In a robot joint we need a hollow shaft that clamps the gear's flexible cup to the output bearing and leads wires back through the motor.

Datum z = 0 is the cup's boss face, positive toward the motor. The boss is 52 mm across and 8.5 mm thick; the bearing ring lies beyond it. Both have 26 mm bores and must be centred on each other. Eight M8 screws on a 40 mm circle, tightened to 25 kN each, pass through all of it. Dowels between cup and ring help carry the joint's torque.

From z = 19.5 a rotor with a 17 mm bore spins round the shaft at 2,400 rpm. A 15 × 21 × 4 ball bearing sits at z = 89 to 93. An encoder ring, 15 mm bore with flats 14 mm apart, sits at z = 98 to 105 and must be clocked and stopped there. A plug 11.5 mm across must pass through. We build 600 a year.

The shaft mainly clamps and centres, so the screw heads decide the material. An M8 head on a 9 mm hole bears on 69 mm², and 25 kN gives 362 MPa. That would crush 6061, so I turn the shaft from 7075-T6.

A 56 mm flange, 4 mm thick, covers the boss. In front of it a 25.99 mm spigot, 12.5 mm long, passes through the cup and 4 mm into the bearing ring, which centres one on the other.

Behind the flange the tube is 14.96 mm across, to slide into the ball bearing. It clears the spinning 17 mm bore by 1 mm all round. The bore is 12 mm for the plug, which leaves a wall of about 1.5 mm.

Two flats, 13.96 mm apart, are milled over the last 7 mm and leave 1 mm of wall. They clock the encoder ring, and their ends stop it at z = 98. Apart from these flats and the eight drilled 9 mm screw holes, everything comes off the lathe.

The model, in build123d:

```python
"""Output shaft 32."""

import math
from dataclasses import dataclass
from build123d import *

FIT = 0.04  # play of pilots and bonded seats, off the shaft
GEAR_FIT = 0.01  # H6/h6 on the pilots that centre a strain wave set
LEAD_IN = 0.5
CLEAR = {2: 2.4, 2.5: 2.9, 3: 3.4, 4: 4.5, 5: 5.5, 6: 6.6, 8: 9}
CAP_HEADS = {2: (3.8, 1.5), 2.5: (4.5, 2), 3: (5.5, 2.5), 4: (7, 3), 5: (8.5, 4), 6: (10, 5), 8: (13, 6)}  # ISO 4762: head, key
HEAD_PLAY = 0.5
EFFICIENCY, OUTPUT_SCREWS = 0.8, 8
INNER_BEARING = (15, 21, 4)
CASE_WALL = 8.5
CASE_ROOM = 1
CASE_BOSS_D, CASE_BOSS = 49, 2  # carries the groove behind the front bearing
WINDING_GAP = 1
SHIELD_T, SHIELD_SPIGOT = 5, 4
WALL_RECESS = 2
WIRE_BORE = 12
CLAMP_T = 4
OUTPUT_PILOT = 2
RING_D = 34
OUTPUT_RING_Z = 16
OUTPUT_RING_L = 7
RING_HUB_D = 20
RING_FLATS = 14


@dataclass(frozen=True)
class Drive:
    """One size of joint, after the catalogue sizes of its gear set and bearing; z counts from the seam."""

    size: int
    series: str
    ratio: int
    screws: int  # round the bearing, and round the circular spline
    bearing: tuple  # crossed roller bearing: bore, outside, height
    race_d: float
    tilt_nm: float  # the moment that the bearing allows
    bearing_z: float
    bearing_pcd: float
    bearing_screw: tuple
    spigot_d: float
    output_pcd: float
    output_screw: tuple
    cup: tuple  # flexspline: outside, length, boss diameter, boss height, bore
    cup_room: float
    cup_dowels: int  # carry the torque from the flexspline into the bearing
    spline: tuple  # circular spline: outside, width
    spline_pcd: float
    spline_screw: tuple
    spline_seat: float
    cam_screw: tuple
    shelf_t: float
    shelf_bore: float
    case_d: float
    tie_pcd: float
    tie_l: float
    shield_l: float  # of the two screws that keep the motor shut
    stator: tuple  # outside, bore, length
    rotor_bore: float
    grams: tuple  # output bearing, gear set, motor
    gear_nm: float  # the gear's limit for its mean torque
    peak: float  # set in the drive, within the gear's limit for repeated peaks
    speed: float
    motor_nm: float
    amps: float
    band: tuple  # the brake's band: width, strip
    slip_nm: float  # holds the rated torque, within two thirds of the gear's limit for shocks; tried on each joint, to a fifth either way
    wide: tuple = ()  # outside and screw circle of a wider bearing, which has screws of its own
    recessed: bool = False  # the winding's front end lies in a recess of the motor case
    shield_recess: float = 0  # and its rear end in one of this diameter in the end shield

    rated = property(lambda s: min(s.gear_nm, round(s.motor_nm * s.ratio * EFFICIENCY)))
    bearing_name = property(lambda s: "Waist bearing" if s.wide else f"Output bearing {s.size}")
    band_name = property(lambda s: "Waist friction band" if s.wide else f"Friction band {s.size}")
    ring_d = property(lambda s: s.wide[0] if s.wide else s.bearing[1])
    ring_pcd = property(lambda s: s.wide[1] if s.wide else s.bearing_pcd)
    spot_d = property(lambda s: max(s.case_d, s.ring_d) + 1)
    hub_z = property(lambda s: s.bearing_z - 1 - OUTPUT_PILOT)
    hub_t = property(lambda s: 2 * s.output_screw[0])
    hub_web = property(lambda s: s.hub_t / 2)
    dowel_r = property(lambda s: s.spigot_d / 2 - 4.5)
    cup_z = property(lambda s: s.hub_z + s.bearing[2])
    clamp_z = property(lambda s: s.cup_z + s.cup[3])
    clamp_d = property(lambda s: s.cup[2] + 4)
    seat_z = property(lambda s: s.cup_z - 0.5)
    shelf_z = property(lambda s: s.seat_z + s.shelf_t)
    gear_top = property(lambda s: s.cup_z + s.cup[1])
    spline_z = property(lambda s: s.gear_top - s.spline[1])
    case_z = property(lambda s: s.spline_z + s.spline_seat)
    bolt_z = property(lambda s: s.seat_z + s.bearing_screw[1] - 1.5 * s.bearing_screw[0])
    head_room = property(lambda s: CAP_HEADS[s.spline_screw[0]][0] + HEAD_PLAY)
    heads_z = property(lambda s: s.gear_top + s.spline_screw[0] + HEAD_PLAY)
    shaft_z = property(lambda s: s.gear_top + CASE_ROOM)
    sunk = property(lambda s: s.stator[1] > CASE_BOSS_D)  # the winding lies round the front bearing's boss
    wall_z = property(lambda s: s.shaft_z + CASE_WALL - (WALL_RECESS if s.recessed else 0))
    boss_z = property(lambda s: s.shaft_z + CASE_WALL + CASE_BOSS)
    stator_z = property(lambda s: (s.wall_z if s.sunk else s.boss_z) + WINDING_GAP)
    rear_z = property(lambda s: s.stator_z + s.stator[2] + WINDING_GAP + (0 if s.shield_recess else SHIELD_SPIGOT) + SHIELD_T)


LARGE = Drive(
    size=32, series="high-torque", ratio=120, screws=16, bearing=(26, 120, 22.5), race_d=96, tilt_nm=410, bearing_z=-12, bearing_pcd=110,
    bearing_screw=(5, 25), spigot_d=70, output_pcd=40, output_screw=(8, 50), cup=(82, 42, 52, 8.5, 26), cup_room=86, cup_dowels=4,
    spline=(110, 14), spline_pcd=100, spline_screw=(5, 25), spline_seat=6, cam_screw=(3, 20), shelf_t=8, shelf_bore=90,
    case_d=122, tie_pcd=116, tie_l=65, shield_l=50, stator=(106, 70, 34), rotor_bore=58, grams=(1500, 890, 1220),
    gear_nm=281, peak=430, speed=120, motor_nm=3.5, amps=20, band=(6, 0.3), slip_nm=4.5, recessed=True, shield_recess=103)
UNDER = (Align.CENTER, Align.CENTER, Align.MAX)


def polar(r, angle):
    return r * math.cos(math.radians(angle)), r * math.sin(math.radians(angle))


def bolt_circle(pcd, count, between=False):
    return [polar(pcd / 2, (k + between / 2) * 360 / count) for k in range(count)]


def from_above(points, z):
    return [Pos(x, y, z) for x, y in points]


def chamfered(points):
    """The corners of a half section (r, z); a third number breaks that corner."""
    corners = []
    for k, (r, z, *c) in enumerate(points):
        if not c:
            corners.append((r, z))
            continue
        for r1, z1, *_ in (points[k - 1], points[(k + 1) % len(points)]):
            share = c[0] / math.hypot(r1 - r, z1 - z)
            corners.append((r + (r1 - r) * share, z + (z1 - z) * share))
    return corners


def half_section(points, rounds=()):
    """A sketch to revolve about z; rounds are (r, z, radius)."""
    with BuildSketch(Plane.XZ) as sketch:
        with BuildLine():
            Polyline(chamfered(points), close=True)
        make_face()
        for r, z, radius in rounds:
            fillet(sketch.vertices().sort_by_distance((r, z))[0], radius)
    return sketch.sketch


def drill(places, d, depth):
    with Locations(*places):
        Cylinder(d / 2, depth, align=UNDER, mode=Mode.SUBTRACT)


def output_shaft_section(s):
    """z = 0 is the face that clamps the flexspline."""
    nose, pilot, tube = (s.bearing[0] - GEAR_FIT) / 2, (s.cup[4] - GEAR_FIT) / 2, (INNER_BEARING[0] - FIT) / 2
    low, high = -s.cup[3] - 4, s.rear_z + OUTPUT_RING_Z + OUTPUT_RING_L - s.clamp_z
    step = [(nose, LEAD_IN - s.cup[3]), (pilot, LEAD_IN - s.cup[3], 0.3)] if nose < pilot else []
    return [(WIRE_BORE / 2, low, 0.3), (nose, low, 0.3), *step, (pilot, 0), (s.clamp_d / 2, 0, LEAD_IN), (s.clamp_d / 2, CLAMP_T, LEAD_IN),
            (tube, CLAMP_T), (tube, high, 0.3), (WIRE_BORE / 2, high, LEAD_IN)]


s = LARGE

with BuildPart() as shaft:
    revolve(half_section(output_shaft_section(s)), Axis.Z)
    drill(from_above(bolt_circle(s.output_pcd, OUTPUT_SCREWS), CLAMP_T), CLEAR[s.output_screw[0]], CLAMP_T)
    # two flats clock the output encoder's ring, and their ends set its height
    with BuildSketch(Plane.XY.offset(s.rear_z + OUTPUT_RING_Z - s.clamp_z)):
        Circle(RING_HUB_D / 2)
        Rectangle(RING_D, RING_FLATS - FIT, mode=Mode.SUBTRACT)
    extrude(amount=OUTPUT_RING_L, mode=Mode.SUBTRACT)

result = shaft.part
```
